- This piece shows the shade's colour through the clear acrylic base of a lipstick case, and seats the foot of the twist mechanism. Heights are from the base's inner floor.
- Base: a round bore, 19.5 mm at 13.5 mm up, narrowing downward by 0.6° a side, with a 1 mm fillet at the floor. Its wall is 1.15 mm at the flats and thicker toward the four corners.
- Mechanism: a round foot is pressed in from above. Its end rests at 1.2 mm, and it is 17.1 mm across at 13.5 mm up, with the same taper. Two ears spread outward just above 13.5 mm.
- A collar hides the top rim; everything else on the outside is seen.
- It carries no torque. Glue would show.
- 2,000,000 a year, in many colours.

Colour is the job, so the core is ABS moulded in the shade's own colour. It is a plain cup 13.5 mm high with a 1.2 mm floor and an even 1.14 mm wall, drafted by 0.6° like its neighbours. The gate is at the rim, under the collar.

With glue ruled out, it is held by a dry press. A full ring of contact would strain the clear base all round, so the body is 19.3 mm across and stays 0.1 mm clear a side. Four ribs, 0.8 mm wide, do the gripping. They are 0.04 mm tight a side and point to the corners, where the base is thickest. They start 2 mm up, clear of the fillet at the base's floor. As ribs and bore share one draft, the core enters freely and they bite only over the last 3.8 mm (0.04 / tan 0.6°).

The bore is 17.02 mm at the top, 0.08 mm tight on the mechanism's foot.

The model, in CadQuery:

```python
"""Core."""

import math
import cadquery as cq

CASE_W = 22
PLAY = 0.2
GRIP = 0.08
DRAFT = 0.6
BASE_H = 20.5
BASE_FLOOR = 7
CORE_D, CORE_EDGE = 19.3, 1
CORE_FLOOR, CORE_RIB_W = 1.2, 0.8  # four ribs hold it dry in the clear base
FOOT_D = 17.1
TAPER = math.tan(math.radians(DRAFT))
CORE_H, BASE_BORE = BASE_H - BASE_FLOOR, CORE_D + PLAY
CORE_BORE = FOOT_D - GRIP


def plug(diameter, top, bottom):
    """A round block, `diameter` across at its top, with draft toward its bottom."""
    height = top - bottom
    cone = cq.Solid.makeCone(
        diameter / 2 - TAPER * height, diameter / 2, height, pnt=cq.Vector(0, 0, bottom)
    )
    return cq.Workplane(obj=cone)


def cross(width, height, turn=0):
    """Two bars that cross on the axis and reach beyond the case."""
    bar = cq.Workplane("XY").rect(2 * CASE_W, width).extrude(height)
    bars = bar.union(bar.rotate((0, 0, 0), (0, 0, 1), 90))
    return bars.rotate((0, 0, 0), (0, 0, 1), turn)


# toward the base's corners, where it is thick
ribs = plug(BASE_BORE + GRIP, CORE_H, 2 * CORE_EDGE).intersect(cross(CORE_RIB_W, CORE_H, 45))

core = (
    plug(CORE_D, CORE_H, 0)
    .faces("<Z")
    .edges()
    .fillet(CORE_EDGE)
    .union(ribs)
    .cut(plug(CORE_BORE, CORE_H, CORE_FLOOR))
)

result = core
```
